Design the blade for the anticlockwise rotors (seen from above) of a spraying drone. A rotor has two blades, which fold for transport; 80,000 a year.

- Rotor diameter 1,270 mm. The fold pivot is 42 mm from the rotor's axis and parallel to it.
- At the pivot: a bush of 12 mm outside diameter, and 10 mm of height between two flat washers of 34 mm.
- It folds 90° each way. Two fixed posts, 10 mm across, stand 23 mm inboard of the pivot and 19 mm to either side.
- Hover: 70 N of lift a blade at about 1,670 rpm, for under 4 N m of torque each.
- Full thrust: 143 N a blade at 2,400 rpm, for seconds.
- Dust, chemicals, sun, 0 to 45 °C.
- The moulding shop runs no carbon-filled grades.

The blade's own mass makes its biggest load. About 0.2 kg centred 0.29 m out, at 2,400 rpm (251 rad/s), pulls with 3.7 kN. Without carbon-filled grades I take glass-filled nylon, which is stiff and also tough enough for knocks.

The thickness falls from 5.8 mm near the root to 2 at the tip, so the outer part weighs little. The narrowest loaded section, just outside the root, is about 160 mm² and sees 23 MPa of pull; bending comes on top, so fatigue has to be tested. The chord is widest, 100 mm (96 seen from above), at 190 mm from the pivot. The twist falls from 19° to 7° at the tip, because the air meets the faster outer sections at a flatter angle.

The root is 10 mm thick and rounded to 18 mm about the pivot, so its side only just reaches a post at 90°. It is cored equally from both faces to a 5 mm web, so it cools evenly and the pull stays central. Both long edges are 1 mm blunt, which gives the twisting parting line a land to run in.

The part in CadQuery (millimetres):

```python
"""Blade CCW. x runs out from the pivot."""

from math import radians, tan
import cadquery as cq

DRAFT = 1
BLADE_ROOT_T = 10
BLADE_ROOT_W = 36
PIVOT_R = 42
ROTOR_D = 1270
PIVOT_BUSH_D = 12
BLADE_ROWS = [(22, 16, 32, 0, 5.8), (40, 18, 39, 4, 5.8), (70, 24, 60, 13, 5.8), (120, 32, 88, 19, 5.8), (190, 34, 96, 16, 5.6), (280, 31, 87, 13, 5.2),
              (380, 26, 73, 10, 4.5), (480, 20, 58, 8, 3.6), (550, 13, 43, 7, 2.8), (ROTOR_D / 2 - PIVOT_R, 0, 22, 7, 2)]
BLADE_WEB = 5
BLADE_LAND = 1  # the blunt edges that the mould's parting runs in


def slope(length, angle=DRAFT):
    return length * tan(radians(angle))


def blade_line(row, hand, skin):
    """Points (y, z) from the leading to the trailing edge: the upper skin (1), the camber line (0) or the lower skin (-1)."""
    _, lead, chord, twist, thickness = row
    points = []
    for u, fullness in ((0, 0), (0.04, 0.45), (0.12, 0.8), (0.3, 1), (0.5, 0.88), (0.75, 0.52), (1, 0)):
        y = lead - u * chord
        camber = 0.012 * min(twist, 10) * chord * u * (1 - u)
        points.append((hand * y, slope(y, twist) + camber + skin * (BLADE_LAND + fullness * (thickness - BLADE_LAND)) / 2))
    return points


def core_outline(inset):
    return (
        cq.Sketch()
        .rect(BLADE_ROOT_W + 13.4 - 2 * inset, BLADE_ROOT_W - 6.6 - 2 * inset)
        .vertices()
        .fillet(BLADE_ROOT_W / 2 - 3.6)
    )


hand = 1

sections = []
for row in BLADE_ROWS:
    upper, lower = ([cq.Vector(row[0], y, z) for y, z in blade_line(row, hand, skin)] for skin in (1, -1))
    skins = [cq.Edge.makeSpline(skin, parameters=[0, 1, 2, 3.5, 5, 6.8, 8.6]) for skin in (upper, lower)]
    lands = [cq.Edge.makeLine(upper[k], lower[k]) for k in (0, -1)]
    outline = skins[0].fuse(skins[1], *lands)
    sections.append(cq.Wire.combine(outline.Edges())[0])
blade = cq.Workplane(obj=cq.Solid.makeLoft(sections))

root = (
    cq.Workplane("XY")
    .moveTo(10, 0)
    .slot2D(20 + BLADE_ROOT_W, BLADE_ROOT_W)
    .extrude(BLADE_ROOT_T / 2, both=True, taper=3)
)

# the root is cored alike from both sides, so that the pull runs through the middle of its web
depth = (BLADE_ROOT_T - BLADE_WEB) / 2
boss = (
    cq.Workplane("XY", origin=(0, 0, BLADE_WEB / 2))
    .circle((PIVOT_BUSH_D + 8) / 2)
    .extrude(depth, taper=DRAFT)
)
core = (
    cq.Workplane("XY", origin=(10, 0, BLADE_WEB / 2))
    .placeSketch(core_outline(slope(depth)), core_outline(0).moved(cq.Location((0, 0, depth))))
    .loft(ruled=True)
    .cut(boss)
)

bore = (
    cq.Workplane("XY", origin=(0, 0, -BLADE_ROOT_T / 2))
    .circle((PIVOT_BUSH_D - 0.08) / 2)
    .extrude(BLADE_ROOT_T)
)

result = blade.union(root).cut(core).cut(core.mirror("XY")).cut(bore)
```
